- Covers an air outlet in the housing of a small suction robot, and keeps fingers and objects out.
- Datum: the foot of the outlet's wall at mid-width. The wall is 2 mm thick and leans back 15° from upright, away from the viewer.
- Opening: 30.5 mm wide; its arched top is 7.5 mm above the datum in the middle and 6.5 mm at the ends. It is open at the bottom, so the part enters from below, inside the housing.
- Screw boss inside: end face 7.7 mm below the datum, 5.5 mm in front of it, at mid-width, for a 2.2 mm screw driven upward.
- Two ribs of the housing, 9 mm each side of the middle and 4.1 mm behind the datum, can back the part from 4 mm up.
- Load: exhaust air and a finger's push. Two a robot, 100,000 a year.

An insert that slides up into an open-bottomed slot needs one screw only: the opening holds it sideways, and the ribs behind stop a finger from pushing it in. I mould it in ABS, 1.8 mm thick and set back 0.15 mm from the wall's face, with the same gap round the edge.

Twelve upright slots at 2.3 mm pitch, each 1.15 mm wide and 4.7 mm long, give about 60 mm² of open area. They are too narrow for a finger, and the bars between them are as wide as the slots.

Below the wall, a tab 1.5 mm thick and 8 mm wide reaches forward under the boss. The part is drawn level, so that the slots come straight out of the mould in spite of the leaning face. Only the tab's screw hole then needs a slide.

CAD program (build123d, mm):

```python
"""Grille. The datum, the foot of the outlet's wall at mid-width, lies at (0, 62.5, 73); y points toward the viewer, z up. The outlet's wall is the back wall of recess()."""

import functools
import math
from build123d import *

DECK_Z = 66
CROWN_Z = 92
DRAFT = 0.6
RECESS_Y = 62.5
RECESS_Z = 73
RECESS_W = 36
RECESS_FLARE = 17
RECESS_LEAN = 15
RECESS_CORNER = 3
INSERT_T = 1.8
INSERT_GAP = 0.15
GRILLE_W, GRILLE_H, GRILLE_SLOTS, GRILLE_PITCH = 30.5, 7.5, 12, 2.3
GRILLE_TAB, GRILLE_TAB_Z, TAB_T, TAB_W = (0, 68), 65.3, 1.5, 8
SMALL_CLEAR = 2.5


def tan(angle):
    return math.tan(math.radians(angle))


def cos(angle):
    return math.cos(math.radians(angle))


@functools.cache
def recess(depth=0):
    """The walls of the fan-shaped recess at one end."""
    length = 90
    with BuildPart() as pocket:
        for z in (DECK_Z - 25, CROWN_Z + 5):
            grow = (z - RECESS_Z) * tan(RECESS_LEAN) + depth / cos(RECESS_LEAN)
            near = RECESS_W / 2 + grow * tan(45 - RECESS_FLARE / 2)
            far = near + (length + grow) * tan(RECESS_FLARE)
            with BuildSketch(Plane.XY.offset(z)):
                Polygon((-near, RECESS_Y - grow), (near, RECESS_Y - grow), (far, RECESS_Y + length), (-far, RECESS_Y + length), align=None)
        loft(ruled=True)
        fillet([e for e in pocket.edges() if e.center().Y < RECESS_Y + 10 and abs(e.tangent_at().Z) > 0.8], RECESS_CORNER + depth)
    return pocket.part


def grille_outline(gap, foot):
    half = GRILLE_W / 2 - gap
    with BuildSketch(Plane.XZ) as outline:
        with BuildLine():
            top = RECESS_Z + GRILLE_H - gap
            Polyline((-half, top - 1), (-half - 0.15, foot), (half + 0.15, foot), (half, top - 1))
            ThreePointArc((half, top - 1), (0, top), (-half, top - 1))
        make_face()
    return outline.sketch


def tab(length):
    """A screw tab that points along +x from its insert; the screw stands at the origin."""
    with BuildPart() as lug:
        with BuildSketch(Plane.XY.offset(-2 * TAB_T)):
            Polygon((-length, -TAB_W / 2), (3, -TAB_W / 2 + 0.6), (3, TAB_W / 2 - 0.6), (-length, TAB_W / 2), align=None)
            Circle(SMALL_CLEAR / 2, mode=Mode.SUBTRACT)
        extrude(amount=3 * TAB_T)
        with BuildSketch(Plane.XZ):
            Polygon(*[(x, -TAB_T / 2 + way * (TAB_T / 2 - x * tan(DRAFT))) for x, way in ((-length, -1), (4, -1), (4, 1), (-length, 1))], align=None)
        extrude(amount=TAB_W, both=True, mode=Mode.INTERSECT)
    return lug.part


with BuildPart() as grille:
    extrude(grille_outline(INSERT_GAP, GRILLE_TAB_Z - TAB_T - 0.3).moved(Pos(0, RECESS_Y - 6)), 10, dir=(0, 1, 0))
    add(recess(INSERT_GAP), mode=Mode.SUBTRACT)
    with Locations(Pos(*GRILLE_TAB, GRILLE_TAB_Z) * Rot(0, 0, 90)):
        add(tab(GRILLE_TAB[1] - RECESS_Y))
    add(recess(INSERT_GAP + INSERT_T), mode=Mode.INTERSECT)
    with BuildSketch(Plane.XZ.offset(-RECESS_Y - 4)):
        with Locations((0, RECESS_Z + GRILLE_H / 2 - 0.8)), GridLocations(GRILLE_PITCH, 0, GRILLE_SLOTS, 1):
            SlotOverall(GRILLE_H - 2.8, GRILLE_PITCH / 2, rotation=90)
    extrude(amount=10, mode=Mode.SUBTRACT)

result = grille.part
```
